The frame under a spraying drone is welded from aluminium box tube, 30 by 30 mm with a 1.5 mm wall, and M5 and M6 bolts pass right through it to hold legs, tank and latch plates. Tightening them must not dent the tube. Each bolt place has a hole of 9.5 mm through both walls, and what is bolted on lies flat against the tube's outer faces. With 24 such places on each frame, 120,000 pieces are needed a year, and they must stay put when a bolt is out.

At 120,000 a year the simplest shape wins: a length of tube, sawn to 30 mm, with no other work than tumbling. Its ends are then flush with the rail's outer faces, so the bolt squeezes the sleeve and not the thin walls.

One size serves every place. The 6.3 mm bore passes an M6 bolt with 0.15 mm a side, and an M5 more loosely. The outside fills the 9.5 mm hole and leaves a wall of 1.6 mm.

It is 6061, like common box tube, so it can be welded into the rail and stays there without its bolt. Welding softens it to roughly 110 MPa, however. On the whole end, 39.7 mm², each kilonewton of bolt tension gives 25 MPa. The legs' M6 lock nuts, whose faces can be as small as 8.9 mm across, cover only 31 mm² of it and give 32 MPa, so the bolts should be tightened to no more than about 3 kN. The M5 lock nuts behind the latch plates would miss even that on their own: their faces can be as small as 6.9 mm across, which leaves 6 mm² on the sleeve's end, and 3 kN would sink them in at about 480 MPa. So the latch plates' designer is asked for an M5 washer, 10 mm across and 1 mm thick, under each of these eight nuts. It spreads the load to about 8.9 mm across, as under an M6 nut, and the 40 mm screws still reach through: plate, rail, washer and the tallest nut take up 39.8 mm. The weld beads are ground flush with the rail's faces, or they would hold the bolted parts off them. Paint goes on after that.

The part in CadQuery (millimetres):

```python
"""Rail sleeve."""

import cadquery as cq

RAIL = 30


def ring(bore, outside, length):
    return cq.Workplane("XY").circle(outside / 2).circle(bore / 2).extrude(length)


RAIL_SLEEVE = (6.3, 9.5, RAIL)

result = ring(*RAIL_SLEEVE)
```
